This link joins a welding robot's shoulder to its elbow, 675 mm apart. Both reducers' output faces lie in one plane on the same side: at the shoulder a 136 mm pilot with fourteen M10 on a 104 mm circle, at the elbow 112 mm with six M10 on 84 mm. Pilots stand 6 mm proud of the reducers' cases; 10 mm clocking pins sit at 32 and 42 mm radius. Peak torques are 1,960 and 780 N m. Five cables, up to 15 mm thick, run inside, entering and leaving on the other side. End stops meet 32 mm wide lugs through 15 mm buffers: at 114 mm radius, −76° and +36° about the shoulder; at 97 mm, ±119.5° about the elbow, anticlockwise from the centre line seen from the reducers. A 6 mm gauge pin passes at −88° and 117.5° on those radii. Stiffness matters; spatter is normal. Yearly need: 400.

A closed hollow section resists bending and twist and shelters the cables, so I cast the arm as a tube with a round hub at each end. Ductile iron is over twice as stiff as aluminium, and sand casting suits 400 a year.

The middle is about 106 × 72 mm with 6 mm walls. The full 1,960 N m there gives roughly 40 MPa, so stiffness and castability set the wall.

Each hub floor is 22 mm thick, and 20 mm under the bolt heads. Taking 44 kN per M10 and friction of 0.15, the shoulder holds 14 × 44 × 0.15 × 52 = 4,800 N m and the elbow about 1,660 N m, both over twice the peak.

Openings 128 mm across, opposite the reducers, let the bolts in, lead the cables through, and support the single core. Flat covers close them on four M5 each. The stop lugs stand on solid ears beside the hubs, which also hold the gauge holes. All outer faces have draft. Both reducer seats are bored to H7.

The model, in FreeCAD:

```python
"""Lower arm. The origin lies on the shoulder's axis (J2), and x runs to the elbow's (J3). The reducers' output faces lie at y = 102, and the cables' side looks toward +y."""

import math
import FreeCAD as App
import Part
from FreeCAD import Vector

ARM_L = 675
POSE = {"J2": -50, "J3": 80}  # J2 to J5 count forward and down
RANGE = {"J2": (-60, 140), "J3": (-155, 80)}
GAUGE_PIN = 6
DRAFT = 1.5
CLEAR = {6: 6.6, 10: 11}
SINK = {10: 18}
LEAN = math.tan(math.radians(DRAFT))


def polar(r, angle):
    return r * math.cos(math.radians(angle)), r * math.sin(math.radians(angle))


def circle_of(d, count, start=0):
    return [polar(d / 2, start + 360 * k / count) for k in range(count)]


def about(centre, spots):
    return [(centre[0] + u, centre[1] + v) for u, v in spots]


def drills(spots, d, y0, y1):
    """Cylinders along Y at spots (x, z)."""
    return [Part.makeCylinder(d / 2, y1 - y0, Vector(x, y0, z), Vector(0, 1, 0)) for x, z in spots]


def outline(points, y, inset=0):
    """A wire through points (x, z, corner radius) at that y, drawn in by inset."""
    if sum(a[0] * b[1] - a[1] * b[0] for a, b in zip(points, points[1:] + points[:1])) < 0:
        points = points[::-1]
    corners = [Vector(p[0], y, p[1]) for p in points]
    normals = []
    for a, b in zip(corners, corners[1:] + corners[:1]):
        normals.append(Vector(b.z - a.z, 0, a.x - b.x).normalize())
    arcs = []
    for k, p in enumerate(points):
        n1, n2 = normals[k - 1], normals[k]
        centre = corners[k] - (n1 + n2) * (p[2] / (1 + n1.dot(n2)))
        middle = (n1 + n2).normalize()
        arcs.append([centre + n * (p[2] - inset) for n in (n1, middle, n2)])
    edges = []
    for arc, following in zip(arcs, arcs[1:] + arcs[:1]):
        edges.append(Part.Arc(*arc).toShape())
        edges.append(Part.LineSegment(arc[2], following[0]).toShape())
    return Part.Wire(edges)


def spin(profile, at):
    """Revolves a profile of (radius, height) about the joint's axis."""
    points = [Vector(at[0] + r, y, at[1]) for r, y in profile]
    face = Part.Face(Part.makePolygon(points + points[:1]))
    return face.revolve(Vector(at[0], 0, at[1]), Vector(0, 1, 0), 360)


def slab(points, y0, y1):
    """Extrudes an outline from y0 down to y1, with draft."""
    return Part.makeLoft([outline(points, y0), outline(points, y1, (y0 - y1) * LEAN)], True, True)


def spline(points, start, end):
    """A cubic curve through points at even parameters, with these derivatives at its ends."""
    last = len(points) - 1
    bends = [(points[1] - points[0] - start) * 6]
    for k in range(1, last):
        bends.append((points[k + 1] - points[k] * 2 + points[k - 1]) * 6)
    bends.append((end - points[last] + points[last - 1]) * 6)
    pivots = [2.0]
    for k in range(1, last + 1):
        bends[k] = bends[k] - bends[k - 1] * (1 / pivots[k - 1])
        pivots.append((4 if k < last else 2) - 1 / pivots[k - 1])
    bends[last] = bends[last] * (1 / pivots[last])
    for k in range(last - 1, -1, -1):
        bends[k] = (bends[k] - bends[k + 1]) * (1 / pivots[k])
    poles = [points[0], points[0] + start * (1 / 3)]
    poles += [points[k] - bends[k] * (1 / 6) for k in range(1, last)]
    poles += [points[last] - end * (1 / 3), points[last]]
    curve = Part.BSplineCurve()
    curve.buildFromPolesMultsKnots(poles, [4] + [1] * (last - 1) + [4], [float(k) for k in range(last + 1)], False, 3)
    return curve.toShape()


def section(x, half, y0, y1, n, mid, slope):
    """The outline across X at x: half its width at height mid, y0 to y1 high. n: 2 an ellipse, 3 full, 6 nearly square. Both halves lean in from mid by slope, the draft."""
    edges = []
    for high in (y1 - mid, y0 - mid):
        lean = min(slope * abs(high), 0.6 * half)
        fine = []
        for k in range(401):
            t = k * math.pi / 400
            rise = abs(math.sin(t)) ** (2 / n) if 0 < k < 400 else 0
            across = math.copysign(abs(math.cos(t)) ** (2 / n), math.cos(t))
            fine.append(Vector(x, mid + high * rise, -(half - lean * rise) * across))
        run = [0]
        for a, b in zip(fine, fine[1:]):
            run.append(run[-1] + (b - a).Length)
        points, i = [fine[0]], 0
        for k in range(1, 12):
            s = run[-1] * k / 12
            while run[i + 1] <= s:
                i += 1
            points.append(fine[i] + (fine[i + 1] - fine[i]) * ((s - run[i]) / (run[i + 1] - run[i])))
        points.append(fine[-1])
        start, end = [Vector(0, way * high, lean).normalize() * (run[-1] / 12) for way in (1, -1)]
        edges.append(spline(points, start, end))
    return Part.Wire(edges)


def rounded(row, depth, mid):
    """Rows that close the end over depth: a barrel about Y, which narrows at its tip, for draft."""
    x, half, y0, y1 = row
    out = []
    for f in (0.12, 0.2, 0.3, 0.4, 0.5, 0.6, 0.7, 0.8, 0.87, 0.93, 0.97, 0.99, 1):
        fy = 1 - (1 - f) ** 4 * 1.3
        out.append((x + depth * (1 - math.sqrt(1 - f * f)), half * f, mid + (y0 - mid) * fy, mid + (y1 - mid) * fy))
    return out


def even(rows):
    """Rows at even steps, on curves that pass through the given ones and never overshoot them: a loft through uneven sections bulges."""
    steps = [math.hypot(b[0] - a[0], max(abs(v - u) for u, v in zip(a[1:], b[1:]))) for a, b in zip(rows, rows[1:])]
    rates = [[(v - u) / h for u, v in zip(a, b)] for a, b, h in zip(rows, rows[1:], steps)]
    slopes = [rates[0]]
    for a, b in zip(rates, rates[1:]):
        slopes.append([2 * p * q / (p + q) if p * q > 0 else 0 for p, q in zip(a, b)])
    slopes.append(rates[-1])
    out, count = [], min(max(round(sum(steps) / 15), 20), 40)
    for i in range(count):
        s, k = i * sum(steps) / (count - 1), 0
        while k < len(steps) - 1 and s > steps[k]:
            s, k = s - steps[k], k + 1
        t, h = s / steps[k], steps[k]
        out.append([(1 + 2 * t) * (1 - t) ** 2 * a + t * (1 - t) ** 2 * h * p + t * t * (3 - 2 * t) * b + t * t * (t - 1) * h * q
                    for a, b, p, q in zip(rows[k], rows[k + 1], slopes[k], slopes[k + 1])])
    return out


# output face's diameter, its screws' pitch circle and count, and the pin's radius
J2_GEAR = (136, 104, 14, 32)
J3_GEAR = (112, 84, 6, 42)
HUB_PIN = (10, 20)

# radius and width of the buffer, and how far in the arm's lug reaches
J2_STOP, J3_STOP, J2_STOP_ANGLES, J3_STOP_ANGLE = (114, 24, 66), (97, 20, 81), (-48, -92), 127.5
STOP_HALF = 16
STOP_Y = 96
STOP_PAST = 2
ARM_LUG_T = 32
BUFFER_T = 15


def swung(centre, angle, points):
    """Points (outward, anticlockwise) beside the ray from a joint at that angle."""
    return [(*about(centre, [polar(math.hypot(u, v), angle + math.degrees(math.atan2(v, u)))])[0], *r) for u, v, *r in points]


ARM_Y, ARM_PARTING, ARM_WALL = 104, 135, 6
ARM_SECTIONS = [(-96, 96, 184), (20, 96, 184), (80, 84, 183), (150, 65, 181), (240, 57, 179), (400, 53, 176), (540, 54, 174), (610, 70, 173), (660, 81, 172), (757, 82, 172)]  # x, half width, far side
HUB_Y, OUTPUT_Y, HUB_FLOOR, HUB_RELIEF = 99, 102, 124, 40
OPENING_R = 64
COVER_Y = 184
COVER_D = 156
COVER_SPOTS = circle_of(142, 4, 45)
HUBS = [((0, 0), J2_GEAR), ((ARM_L, 0), J3_GEAR)]


def j2_lug_angle(lug, j2):
    """Where a lug of the turret lies, seen from the arm."""
    return J2_STOP_ANGLES[lug] - 90 - j2


def j3_lug_angle(j3):
    return J3_STOP_ANGLE - 90 + j3


# joint, stop, angle, side, ear
ARM_LUGS = [
    ((0, 0), J2_STOP, j2_lug_angle(0, RANGE["J2"][0] - STOP_PAST), 1, 66),
    ((0, 0), J2_STOP, j2_lug_angle(1, RANGE["J2"][1] + STOP_PAST), -1, 6),
    ((ARM_L, 0), J3_STOP, j3_lug_angle(RANGE["J3"][1] + STOP_PAST), 1, 46),
    ((ARM_L, 0), J3_STOP, j3_lug_angle(RANGE["J3"][0] - STOP_PAST), -1, 6),
]
GAUGE_SPOTS = [polar(J2_STOP[0], j2_lug_angle(0, POSE["J2"])), *about((ARM_L, 0), [polar(J3_STOP[0], j3_lug_angle(POSE["J3"]))])]
ARM_FIXTURE = []  # for the screws of the milling fixture
for lug, offsets in ((ARM_LUGS[0], (-10, 5, 20)), (ARM_LUGS[2], (8, 20))):
    ARM_FIXTURE += swung(lug[0], lug[2], [(lug[1][0] + 4, v) for v in offsets])


def buffer_tap(lug):
    """The tapped hole in the drafted face of an arm's lug."""
    at, stop, angle, side, ear = lug
    y = (stop[2] + STOP_Y) / 2
    x, z = swung(at, angle, [(stop[0], side * (STOP_HALF + BUFFER_T + (STOP_Y - y) * LEAN))])[0]
    u, v = polar(1, angle)
    return Part.makeCylinder(4 / 2, 12, Vector(x, y, z), Vector(-side * v, LEAN, side * u))


def arm_loft(wall=0):
    """A smooth solid along X through ARM_SECTIONS, with round ends. With wall: the room inside."""
    rows = [(x, w, ARM_Y, far) for x, w, far in ARM_SECTIONS]
    if wall:
        inner = []
        for k, r in enumerate(rows):
            a, b = rows[max(k - 1, 0)], rows[min(k + 1, len(rows) - 1)]
            w, y0, y1 = [wall * math.hypot(1, (b[i] - a[i]) / (b[0] - a[0])) for i in (1, 2, 3)]
            inner.append((r[0], r[1] - w, r[2] + y0, r[3] - y1))
        rows = inner
    first, last = (rows[0][0] + wall, *rows[0][1:]), (rows[-1][0] - wall, *rows[-1][1:])
    start = rounded(first, ARM_SECTIONS[0][1] - wall, ARM_PARTING)
    end = rounded(last, wall - ARM_SECTIONS[-1][1], ARM_PARTING)
    rows = even(start + rows[1:-1] + end[::-1])
    wires = []
    for k, r in enumerate(rows):
        a, b = rows[max(k - 1, 0)], rows[min(k + 1, len(rows) - 1)]
        steep = min(math.hypot(1, (b[1] - a[1]) / (b[0] - a[0])), 4)
        wires.append(section(*r, 5, ARM_PARTING, LEAN * steep))
    return Part.makeLoft(wires, True, False, False, 8)


LUG_FACE = STOP_HALF + BUFFER_T - (ARM_PARTING - STOP_Y) * LEAN
LUG_BACK, LUG_SWEEP = LUG_FACE + ARM_LUG_T + 2, 20  # the back is swept in, to stay inside the circle that the face runs on


def lug_outline(lug):
    at, stop, angle, side, ear = lug
    inner, outer = stop[0] - stop[1] / 2 - 3, stop[0] + stop[1] / 2 + 3
    return swung(at, angle, [(u, side * v, 2.5) for u, v in ((inner, LUG_FACE), (outer, LUG_FACE), (outer - LUG_SWEEP, LUG_BACK), (inner - LUG_SWEEP, LUG_BACK))])


def ear_outline(lug):
    """The solid ear that ties a lug to its hub."""
    at, stop, angle, side, ear = lug
    inner, outer, start = stop[0] - 64, stop[0] + stop[1] / 2 + 5, LUG_FACE - ear
    return swung(at, angle, [(u, side * v, 6) for u, v in ((inner, start - 12), (outer, start), (outer, LUG_FACE + 2), (outer - LUG_SWEEP, LUG_BACK + 3), (inner - LUG_SWEEP, LUG_BACK - 2))])


def arm_skin():
    skin = arm_loft()
    for at, (output, pcd, count, pin_r) in HUBS:
        skin = skin.fuse(spin([(0, HUB_Y), (output / 2 + 9, HUB_Y), (output / 2 + 10, ARM_PARTING), (0, ARM_PARTING)], at))
        skin = skin.fuse(spin([(OPENING_R - 1, ARM_PARTING - 4), (COVER_D / 2 + 2, ARM_PARTING - 4), (COVER_D / 2 + 0.5, COVER_Y), (OPENING_R - 1, COVER_Y)], at))
    for lug in ARM_LUGS:
        skin = skin.fuse(slab(ear_outline(lug), ARM_PARTING, HUB_Y))
        skin = skin.fuse(slab(lug_outline(lug), ARM_PARTING, lug[1][2]))
    return skin.removeSplitter()


def arm_room():
    """The cable way, with the core's prints in the two openings."""
    room = arm_loft(ARM_WALL)
    for at, (output, pcd, count, pin_r) in HUBS:
        room = room.cut(spin([(0, HUB_Y), (output / 2 + 14, HUB_Y), (output / 2 + 2, HUB_FLOOR), (0, HUB_FLOOR)], at))
        room = room.cut(spin([(OPENING_R - 1, COVER_Y - 20), (COVER_D / 2 + 1, COVER_Y - 24), (COVER_D / 2 + 1, COVER_Y), (OPENING_R - 1, COVER_Y)], at))
        room = room.fuse(spin([(0, HUB_FLOOR + 8), (OPENING_R, HUB_FLOOR + 8), (OPENING_R, COVER_Y + 2), (OPENING_R - 3, COVER_Y + 40), (0, COVER_Y + 40)], at))
    for lug in ARM_LUGS:
        room = room.cut(Part.Face(outline(ear_outline(lug), HUB_Y)).extrude(Vector(0, HUB_FLOOR - 2 - HUB_Y, 0)))
    return room.removeSplitter()


arm = arm_skin().cut(arm_room())
for at, (output, pcd, count, pin_r) in HUBS:
    bolts = about(at, circle_of(pcd, count, 180 / count))
    arm = arm.cut(drills([at], output, HUB_Y, OUTPUT_Y))
    arm = arm.cut(Part.makeCone(output / 2 + 0.5, output / 2, 0.5, Vector(at[0], HUB_Y, at[1]), Vector(0, 1, 0)))
    arm = arm.cut(drills([at], HUB_RELIEF, OUTPUT_Y, OUTPUT_Y + 0.5))
    arm = arm.cut(drills(about(at, [(-pin_r, 0)]), HUB_PIN[0], OUTPUT_Y, OUTPUT_Y + HUB_PIN[1] / 2))
    # Counterbored holes for cap screws: the counterbores first.
    arm = arm.cut(drills(bolts, SINK[10], HUB_FLOOR - 2, HUB_FLOOR))
    arm = arm.cut(drills(bolts, CLEAR[10], OUTPUT_Y, HUB_FLOOR))
    arm = arm.cut(drills(about(at, COVER_SPOTS), 5, COVER_Y - 11, COVER_Y))
arm = arm.cut(drills(GAUGE_SPOTS, GAUGE_PIN, HUB_Y, ARM_PARTING))
arm = arm.cut(drills(ARM_FIXTURE, CLEAR[6], HUB_Y, ARM_PARTING))
arm = arm.cut([buffer_tap(lug) for lug in ARM_LUGS])

result = arm.removeSplitter()
Part.show(result)
```
